- One side of a tracked robot's welded hull; it carries that side's running gear. 200 a year.
- Datum: inner face, at axle height, mid-length; x toward the drive, y up, mm.
- Floor-and-ends pan, 2 thick: ends x ±245, bottom y -59.5, top 135.5, feet bevelled 10. Its 20 long tabs meet this wall at x ±150 and, on the ends, at y 110.5. Its top flanges reach in to x ±219.
- Drive bearing housing: 52 diameter at (183, 0), four M6 on a 70 circle at 0, 90, 180 and 270 degrees.
- Idler at (-186.75, 0), sliding 24.6 forward and 25.3 back. Its guides are 17.2 wide and reach 15 behind and 38 ahead of its axis.
- M8 screws: (±72.5, 55), (±72.5, -33), (0, -36).
- Payload: M6 at x ±87.5, top, 11.5 inboard.
- Load: 1200 N along x, 56.5 outboard of the drive's hole. A separate plate doubles the wall there.

The drive load acts well outside the sheet and bends it, so I choose S355, laser-cut and bent, 2 mm thick. The separate doubling plate adds thickness only where the drive sits.

The idler's guides set the slot. Behind the axis they need 15 + 25.3 = 40.3 mm, and ahead 38 + 24.6 = 62.6 mm. The slot gives 40.5 and 64 mm, and is 17.5 mm wide for the 17.2 mm guides.

The top edge turns inward as a 26 mm flange. It stiffens the wall and takes the payload's weld nuts. It stops at x ±218, 1 mm short of the pan's flanges, with a 2 mm relief at each end so that the bend doesn't tear. The relief at the drive end is the weak spot and needs a load test.

Notches 0.2 mm longer than the pan's tabs fix the wall's place for welding. The housing's hole is 52.5 mm.

The part in OpenSCAD (millimetres):

```openscad
// Right wall.

$fn = 96;
eps = 0.01;

SHEET = 2;
BEND_R = 2;
WALL_BEND_R = 3;
RELIEF = 2;
BEND_OUT = BEND_R + SHEET;
WALL_BEND_OUT = WALL_BEND_R + SHEET;
CLEAR_M6 = 6.6;
BELT = 5;
PITCH_R = 90;
BLOCK_H = 7;
LUGS = 60;
LUG_PITCH = 21.75;
TEETH = 26;
WHEELBASE = (LUGS - TEETH) / 2 * LUG_PITCH;
AXLE_Z = PITCH_R + BELT / 2 + BLOCK_H;
DRIVE_Y = 183;
IDLER_Y = DRIVE_Y - WHEELBASE;
ROAD_DROP = 36;
POSTS = [for (y = [-72.5, 72.5], z = [55, -33]) [y, z]];  // along the hull, and above the axles
HULL_X = 132;
HULL_Y = 245;
FLOOR_Z = 40;
HULL_TOP = 235;
BEVEL = 10;
FLANGE = 26;
WALL_X = HULL_X - SHEET;
WALL_FLANGE_Y = HULL_Y - FLANGE - 1;
NUT_SEAT = 8;
// the pan's tabs, which locate the walls for welding
TAB_L = 20;
TAB_Y = 150;
TAB_Z = 210;
LASER_PLAY = 0.2;
PANEL_PLAY = 0.5;
PAYLOAD_X = 118.5;
PAYLOAD_Y = 87.5;
SLOT_W = 17.5;
WHEEL_SCREWS = 4;
// the ends count from the idler's axis
WALL_SLOT_TAIL = 40.5;
WALL_SLOT_NOSE = 64;
WALL_SLOT_CORNER = 3;
HOUSING_D = 52;
HOUSING_PCD = 70;
HOUSING_CLOCK = 45;

low = FLOOR_Z - AXLE_Z;
top = HULL_TOP - AXLE_Z;

function xy(p) = [p[0], p[1]];

// Points of the arc of radius r that rounds corner b between a and c.
function arc(a, b, c, r) =
    let (u = (b - a) / norm(b - a),
         v = (c - b) / norm(c - b),
         turn = atan2(cross(u, v), u * v),
         side = sign(turn),
         centre = b - u * r * tan(abs(turn) / 2) + side * r * [-u[1], u[0]],
         start = atan2(u[1], u[0]) - side * 90,
         steps = ceil($fn * abs(turn) / 360))
    [for (i = [0:steps])
        let (t = start + turn * i / steps)
        centre + r * [cos(t), sin(t)]];

// A polygon through corners [x, y, radius]; radius 0 leaves a corner sharp.
module outline(corners) {
    n = len(corners);
    polygon([for (i = [0:n - 1])
        let (b = corners[i],
             points = b[2] == 0 ? [xy(b)]
                 : arc(xy(corners[(i + n - 1) % n]), xy(b), xy(corners[(i + 1) % n]), b[2]))
        each points]);
}

// For the bearing housing's pilot and its four screws.
module housing_holes(screw_hole) {
    circle(d = HOUSING_D + PANEL_PLAY);
    for (i = [0:WHEEL_SCREWS - 1])
        rotate(HOUSING_CLOCK + 45 + i * 360 / WHEEL_SCREWS)
            translate([HOUSING_PCD / 2, 0])
                circle(d = screw_hole);
}

// The flat face of a hull wall, about the middle of the axle line, up to the start of its top bend.
module wall_face() {
    relief = top - WALL_BEND_OUT - RELIEF;
    half = [
        [HULL_Y - BEVEL, low, BEND_OUT],
        [HULL_Y, low + BEVEL, BEND_OUT],
        [HULL_Y, top, BEND_OUT],
        [WALL_FLANGE_Y + RELIEF, top, 0],
        [WALL_FLANGE_Y + RELIEF, relief, 0.9],
        [WALL_FLANGE_Y, relief, 0.9],
        [WALL_FLANGE_Y, top - WALL_BEND_OUT, 0]
    ];
    other_half = [for (i = [len(half) - 1:-1:0]) [-half[i][0], half[i][1], half[i][2]]];

    difference() {
        outline(concat(half, other_half));
        for (side = [-1, 1]) {
            translate([side * TAB_Y, low])
                square([TAB_L + LASER_PLAY, 2 * SHEET], center = true);
            translate([side * HULL_Y, TAB_Z - AXLE_Z])
                square([2 * (SHEET + LASER_PLAY), TAB_L + LASER_PLAY], center = true);
        }
        translate([DRIVE_Y, 0])
            housing_holes(CLEAR_M6);
        translate([IDLER_Y + (WALL_SLOT_NOSE - WALL_SLOT_TAIL) / 2, 0])
            offset(r = WALL_SLOT_CORNER)
                square([WALL_SLOT_NOSE + WALL_SLOT_TAIL - 2 * WALL_SLOT_CORNER,
                        SLOT_W - 2 * WALL_SLOT_CORNER], center = true);
        for (p = concat(POSTS, [[0, -ROAD_DROP]]))
            translate(p)
                circle(d = 8 + LASER_PLAY);
    }
}

// The top flange with its bend, which runs a little way into the flat face.
module wall_flange() {
    rotate([90, 0, 90])
        linear_extrude(height = 2 * WALL_FLANGE_Y, center = true)
            outline([
                [top, SHEET - FLANGE, 0],
                [top, SHEET, WALL_BEND_OUT],
                [top - WALL_BEND_OUT - 1, SHEET, 0],
                [top - WALL_BEND_OUT - 1, 0, 0],
                [top - SHEET, 0, WALL_BEND_R],
                [top - SHEET, SHEET - FLANGE, 0]
            ]);
}

difference() {
    union() {
        linear_extrude(height = SHEET)
            wall_face();
        wall_flange();
    }
    for (y = [PAYLOAD_Y, -PAYLOAD_Y])
        translate([y, top + eps, PAYLOAD_X - WALL_X])
            rotate([90, 0, 0])
                cylinder(d = NUT_SEAT, h = SHEET + 2 * eps);
}
```
